Design the pivot on which a drone's arm folds; the same part also carries the arm's locking lever. Datum: the middle of the bracket's height.

- Two bracket cheeks, from 22.5 to 29.5 mm on either side of the datum, have reamed 10 mm holes.
- The arm's fork turns on it in 10.04 mm bushes; its two ears are centred 17 mm on either side.
- At full thrust the arm applies 240 N m of bending across the pivot.
- The cheeks must not be drawn together, or the arm would bind.
- Another arm's tube can lie 5.5 mm beyond either cheek's outer face. Nothing may touch it.
- It goes in from one side and comes out with hand tools.
- Rain and dust; the arm is folded by hand several times a day.
- 800 a year.

Bending decides the material. The cheeks take 240 N m over 52 mm, 4.6 kN each, 9 mm from the middle of the fork's ears: 41 N m. In a 9.96 mm pin, hollowed by an M6 thread at one end, that is about 490 MPa. Tempered 42CrMo4 yields at 750 or more, and nickel plating keeps off rust.

The part is turned in one piece with its head. The shank is 59.1 mm long through 59 mm of bracket, so a flanged screw in its end seats on the steel and leaves the cheeks 0.1 mm free. The thread is 15 mm deep.

The head is 16 mm across and only 3 mm high, which leaves 2.5 mm to the passing tube. Two flats, 13 mm apart, let a spanner hold it while the screw is turned.

CAD program (FreeCAD, mm):

```python
"""Pivot sleeve. Its head lies on z = 0, a cheek's outer face, 29.5 mm from the middle of the bracket's height; a flanged M6 screw seats on its end, so that the cheeks aren't drawn together."""

import FreeCAD as App
import Part
from FreeCAD import Vector

SIDES = (-1, 1)
PITCH = {3: 0.5, 4: 0.7, 5: 0.8, 6: 1.0, 8: 1.25, 10: 1.5, 12: 1.0}  # M12 is a fine thread
BRACKET_H = 60
PANEL_DEPTH = 0.5
PIVOT_D, SLEEVE_L, SLEEVE_HEAD, SLEEVE_HEAD_H, SLEEVE_FLATS, SLEEVE_THREAD = 10, BRACKET_H - 2 * PANEL_DEPTH + 0.1, 16, 3, 13, 15


def rod(at, along, d, length):
    """A cylinder that starts at a point."""
    return Part.makeCylinder(d / 2, length, Vector(*at), Vector(*along))


def slab(xs, ys, zs):
    """A box between two values on each axis."""
    (x0, x1), (y0, y1), (z0, z1) = sorted(xs), sorted(ys), sorted(zs)
    return Part.makeBox(x1 - x0, y1 - y0, z1 - z0, Vector(x0, y0, z0))


def tapped(at, along, d, depth):
    """A blind thread, with three pitches of core hole under it."""
    return rod(at, along, d, depth).fuse(rod(at, along, d - PITCH[d], depth + 3 * PITCH[d])).removeSplitter()


def turned(profile):
    """A solid of revolution about z through (radius, z)."""
    points = [Vector(r, 0, z) for r, z in profile]
    face = Part.Face(Part.makePolygon(points + points[:1]))
    return face.revolve(Vector(0, 0, 0), Vector(0, 0, 1), 360)


SLEEVE_R = (PIVOT_D - 0.04) / 2
SLEEVE_PROFILE = [(0, -SLEEVE_L), (SLEEVE_R - 0.3, -SLEEVE_L), (SLEEVE_R, 0.3 - SLEEVE_L), (SLEEVE_R, 0), (SLEEVE_HEAD / 2, 0),
                  (SLEEVE_HEAD / 2, SLEEVE_HEAD_H - 0.5), (SLEEVE_HEAD / 2 - 0.5, SLEEVE_HEAD_H), (0, SLEEVE_HEAD_H)]

sleeve = turned(SLEEVE_PROFILE)
sleeve = sleeve.cut(tapped((0, 0, -SLEEVE_L), (0, 0, 1), 6, SLEEVE_THREAD))
for s in SIDES:  # for a spanner
    sleeve = sleeve.cut(slab((s * SLEEVE_FLATS / 2, s * SLEEVE_HEAD), (-SLEEVE_HEAD, SLEEVE_HEAD), (0, SLEEVE_HEAD_H)))

result = sleeve.removeSplitter()
Part.show(result)
```
